Body of a robot arm's biggest joint; 240 a year. Barrel axis z from the open mouth, in mm.

A gear and motor cartridge enters the mouth: Ø190 from z 23 to 68, then Ø148 to z 154. Eighteen M6 x 55 screws on Ø180, heads at z 23, hold it. A turning flange seals by O-ring in a Ø192 bore at z 1.5 to 5.4.

Square to the barrel, centred at z 118, the next link's Ø177.94 spigot, 20 long, enters a face at x = 128. It has twelve radial M6 threads 12 behind that face, the first 15° from +z, and on its +z side a Ø6 dowel 3 proud, 6 behind the face.

A Ø216 cap closes the far end on a gasket; its screws enter posts on the cartridge, not the body. Inside, cables hang at radius 84 and leave through the neck. A set screw at z 198.5, facing -x, needs a straight key. Load: 1150 N m peak, reversing. Dust and splashes.

Two crossing bores in a load-carrying shell suit a sand casting with a core. At 240 a year, A356 castings need only a pattern and core box. Gear seat, socket, rim and threads are machined, then the outside is powder coated.

The barrel is Ø216 with a 6 mm wall round the motor, which leaves the cables room. Round the gear it is 13 mm, but only 7 mm where the neck's hollow passes the gear. A ledge 14 mm thick at z 68 takes the M6 threads; each screw engages 10 mm.

The neck is Ø204. Its socket is bored 178 mm, with countersunk holes for flush heads and a slot that lets the dowel in one way only. At the neck's thinnest ring, 7 mm, 1150 N m gives about 6 MPa.

The rim slants by 10°. Toward the neck it stands at z 229, above the neck's top at 220. Opposite it drops to 191, so a key reaches the set screw over it. Neck and barrel meet in thick metal, which needs chills in the mould.

CAD program (CadQuery, mm):

```python
"""Large housing."""

import math
import cadquery as cq

CLEAR = {3: 3.4, 4: 4.5, 5: 5.5, 6: 6.6, 8: 9, 12: 13.5, 16: 17.5, 20: 22}
SUNK_HEAD = 2.24  # ISO 10642: head diameter over thread diameter
LEAD = 0.5  # lead-in chamfer
KEY_PROUD, KEY_PLAY = 3, 0.02  # the dowel that clocks a spigot in its socket

# J1 and J2
barrel, mouth, taper, blend = 216, 204, 10, 4
neck_z, neck_x = 118, 128
rim, slant, top = 210, 10, 256
wall, shoulder = 6, 14
spigot, spigot_l = 178, 20
radial_m, radial_n, radial_at = 6, 12, 12
gear_d, gear_pcd, gear_m, gear_n = 190, 180, 6, 18
ring_w, brim, spline_w = 32, 4, 19
sleeve_d, sleeve_flange = 148, 9

# z runs from the housing's mouth toward its cap, x toward its neck.
mouth_bore = gear_d + 2
seat_bore = sleeve_d + 1
z_spline = 2
z_ring = z_spline + spline_w + 2
z_brim = z_ring + ring_w
z_sleeve = z_brim + brim
z_seat = z_sleeve + sleeve_flange
neck_bore = spigot - 6


def rim_plane():
    """The slanted plane in which a housing meets its cap."""
    a = math.radians(slant)
    return cq.Plane(origin=(0, 0, rim), xDir=(math.cos(a), 0, math.sin(a)), normal=(-math.sin(a), 0, math.cos(a)))


def neck_turned(*corners):
    """A round piece about the neck's axis, from corners (diameter, distance out of the neck's face)."""
    return (
        cq.Workplane("XZ", origin=(neck_x, 0, neck_z))
        .polyline([(x, d / 2) for d, x in corners])
        .close()
        .revolve(360, (0, 0, 0), (1, 0, 0))
    )


def socket_screws():
    """The radial screw holes of the neck's socket, countersunk."""
    d, sink, depth = CLEAR[radial_m], SUNK_HEAD * radial_m, (mouth - spigot) / 2 + 1
    hole = (
        cq.Workplane("XZ", origin=(neck_x - radial_at, 0, neck_z + mouth / 2))
        .polyline([(0, 1), (sink / 2 + 1, 1), (d / 2, (d - sink) / 2), (d / 2, -depth), (0, -depth)])
        .close()
        .revolve(360, (0, 0, 0), (0, 1, 0))
    )
    return [hole.rotate((0, 0, neck_z), (1, 0, neck_z), 360 * (k + 0.5) / radial_n) for k in range(radial_n)]


def keyway():
    """The slot in a socket's mouth that takes the spigot's dowel."""
    width = radial_m + KEY_PLAY
    depth = (radial_at + radial_m) / 2 + 1
    return (
        cq.Workplane("YZ", origin=(neck_x + 1, 0, neck_z + spigot / 2))
        .slot2D(2 * KEY_PROUD + width, width, 90)
        .extrude(-depth - 1)
    )


def neck_room():
    """The cored inside of a neck."""
    wide, ring_end = mouth - 2 * wall - 2, -spigot_l - 4
    return neck_turned(
        (0, 1), (neck_bore, 1), (neck_bore, ring_end),
        (wide, ring_end - (wide - neck_bore)), (wide, -neck_x), (0, -neck_x),
    )


def housing_skin():
    shell = (
        cq.Workplane("XZ")
        .polyline([(0, 0), (mouth / 2, 0), (barrel / 2, taper), (barrel / 2, top), (0, top)])
        .close()
        .revolve(360, (0, 0, 0), (0, 1, 0))
    )
    neck = cq.Workplane("YZ", origin=(0, 0, neck_z)).circle(mouth / 2).extrude(neck_x)
    return shell.union(neck).edges("%BSPLINE").fillet(blend)


def housing_room():
    """The inside of a housing."""
    inside, back = barrel - 2 * wall, z_seat + shoulder
    # the gear's seat runs on through the neck
    seat = (
        cq.Workplane("XY", origin=(0, 0, -1))
        .circle(min(inside / 2, gear_d / 2 + wall + 1))
        .extrude(back + 1)
    )
    bore = (
        cq.Workplane("XZ")
        .moveTo(0, -1)
        .lineTo(mouth_bore / 2 + 2, -1)
        .lineTo(mouth_bore / 2, 1)
        .lineTo(mouth_bore / 2, z_ring)
        .lineTo(gear_d / 2, z_ring)
        .lineTo(gear_d / 2, z_seat)
        .lineTo(seat_bore / 2, z_seat)
        .lineTo(seat_bore / 2, back)
        .lineTo(inside / 2 - 3, back)
        .tangentArcPoint((inside / 2, back + 3), relative=False)
        .lineTo(inside / 2, top + 1)
        .lineTo(0, top + 1)
        .close()
        .revolve(360, (0, 0, 0), (0, 1, 0))
    )
    return neck_room().cut(seat).union(bore)


piece = housing_skin().cut(housing_room())
piece = piece.cut(cq.Workplane(rim_plane()).rect(2 * barrel, 2 * barrel).extrude(top - rim + barrel))

# socket for a spigot, with its keyway and its countersunk screw holes
piece = piece.cut(
    neck_turned(
        (0, 1), (spigot + 2 * LEAD + 2, 1), (spigot, -LEAD),
        (spigot, -spigot_l - 1), (0, -spigot_l - 1),
    )
)
for screw in socket_screws():
    piece = piece.cut(screw)
piece = piece.cut(keyway())

# gear screws
piece = piece.cut(
    cq.Workplane("XY", origin=(0, 0, z_seat))
    .polarArray(gear_pcd / 2, 0, 360, gear_n)
    .circle(gear_m / 2)
    .extrude(shoulder + 0.5)
)

result = piece
```
